Users of a pneumatic cylinder set its end cushioning with this screw, which throttles air leaving through a 1.5 mm orifice in an aluminium cap. Heights count from the orifice's rim: an M4 x 0.5 thread runs from 1.35 to 6.0 mm, its last 1.5 pitches not full; above it a 6 mm bore holds a 4.5 x 1 O-ring; at 10.8 mm a fixed washer with a 4 mm hole stops the screw from coming out. It should go from shut to fully open in three turns, under a 0.6 x 3.5 screwdriver, and stay tight at 18 bar. The cylinder maker needs 20,000 a year.

Fine, smooth throttling calls for a slim cone on a fine thread. The cone stands at 10° to the axis and is 1.5 mm across where it meets the orifice. One turn lifts it 0.5 mm and opens about 0.4 mm²; three turns open about 1.0 mm².

Free-cutting brass C360 is turned with cone, thread and O-ring groove in one holding, so they are concentric. The slot is then sawn, 0.8 mm wide and deep.

The thread starts 2.2 mm above the rim, 1.7 pitches short of the tapped depth, so the cone seats before the thread jams. It engages 2.9 mm when shut and 2.3 mm when open.

The 5.9 mm head carries the O-ring in a 4.5 mm groove, which squeezes the 1 mm cord by 25% in the 6 mm bore. Its top is at 9.3 mm when shut, leaving exactly the 1.5 mm of three turns below the washer.

CAD program (build123d, mm):

```python
"""Cushion needle."""

from math import radians, tan
from build123d import *

EDGE, FINE_EDGE = 0.3, 0.2
DRILL_POINT = tan(radians(31))  # height over radius of a 118 degree point
PAD_Y = 21.7
RETAINER_T = 0.8
STAKE_T = 0.7
RETAINER_Y = PAD_Y - STAKE_T - RETAINER_T
NEEDLE_BORE_D = 6
NEEDLE_D = 4
NEEDLE_PITCH = 0.5
NEEDLE_TURNS = 3
CHAMBER_D, CHAMBER_Y = NEEDLE_D - NEEDLE_PITCH, 10
ORIFICE_D = 1.5
SEAT_Y = CHAMBER_Y - (CHAMBER_D - ORIFICE_D) / 2 * DRILL_POINT
NEEDLE_HEAD_D, NEEDLE_HEAD_L = NEEDLE_BORE_D - 0.1, 2.9
NEEDLE_TOP = RETAINER_Y - NEEDLE_TURNS * NEEDLE_PITCH - SEAT_Y
NEEDLE_HEAD_Z = NEEDLE_TOP - NEEDLE_HEAD_L
NEEDLE_SLOT_W, NEEDLE_SLOT_DEPTH = 0.8, 0.8  # for an ISO 2380 blade 0.6 x 3.5
NEEDLE_GLAND_D, NEEDLE_GLAND_W, NEEDLE_GLAND_Z = 4.5, 1.3, NEEDLE_HEAD_Z + 0.5  # for 1 cord at 25% squeeze
NEEDLE_THREAD_Z, NEEDLE_RELIEF_D, NEEDLE_RELIEF_W = 2.2, 3.3, NEEDLE_GLAND_W  # shut, it stays in the cap's full thread
NEEDLE_TAPER, NEEDLE_TIP_L = tan(radians(10)), 1.5


def half_section(points):
    """A face of (radius, z) corners, to be revolved about z."""
    with BuildSketch(Plane.XZ) as section:
        with BuildLine():
            Polyline(*points, close=True)
        make_face()
    return section.sketch


def ring_section(inner_d, outer_d, z, length):
    """The half section of a plain ring or groove."""
    return half_section([(inner_d / 2, z), (outer_d / 2, z), (outer_d / 2, z + length), (inner_d / 2, z + length)])


def circles(builder, d, z):
    """The round edges of that diameter at that height."""
    rounds = builder.edges().filter_by(GeomType.CIRCLE)
    return [e for e in rounds if abs(e.radius - d / 2) < 1e-4 and abs(e.arc_center.Z - z) < 1e-4]


cone = [(ORIFICE_D / 2 + z * NEEDLE_TAPER, z) for z in (-NEEDLE_TIP_L, NEEDLE_THREAD_Z)]
with BuildPart() as needle:
    revolve(half_section([(0, -NEEDLE_TIP_L), *cone, (0, NEEDLE_THREAD_Z)]), Axis.Z)
    revolve(ring_section(0, NEEDLE_D, NEEDLE_THREAD_Z, NEEDLE_HEAD_Z - NEEDLE_THREAD_Z), Axis.Z)
    revolve(ring_section(0, NEEDLE_HEAD_D, NEEDLE_HEAD_Z, NEEDLE_HEAD_L), Axis.Z)
    revolve(ring_section(NEEDLE_RELIEF_D, NEEDLE_BORE_D, NEEDLE_HEAD_Z, -NEEDLE_RELIEF_W), Axis.Z, mode=Mode.SUBTRACT)
    revolve(ring_section(NEEDLE_GLAND_D, NEEDLE_BORE_D, NEEDLE_GLAND_Z, NEEDLE_GLAND_W), Axis.Z, mode=Mode.SUBTRACT)
    chamfer(circles(needle, NEEDLE_HEAD_D, NEEDLE_HEAD_Z) + circles(needle, NEEDLE_HEAD_D, NEEDLE_TOP), FINE_EDGE)
    chamfer(circles(needle, NEEDLE_D, NEEDLE_THREAD_Z), EDGE)
    with Locations((0, 0, NEEDLE_TOP)):
        Box(2 * NEEDLE_D, NEEDLE_SLOT_W, 2 * NEEDLE_SLOT_DEPTH, mode=Mode.SUBTRACT)

result = needle.part
```
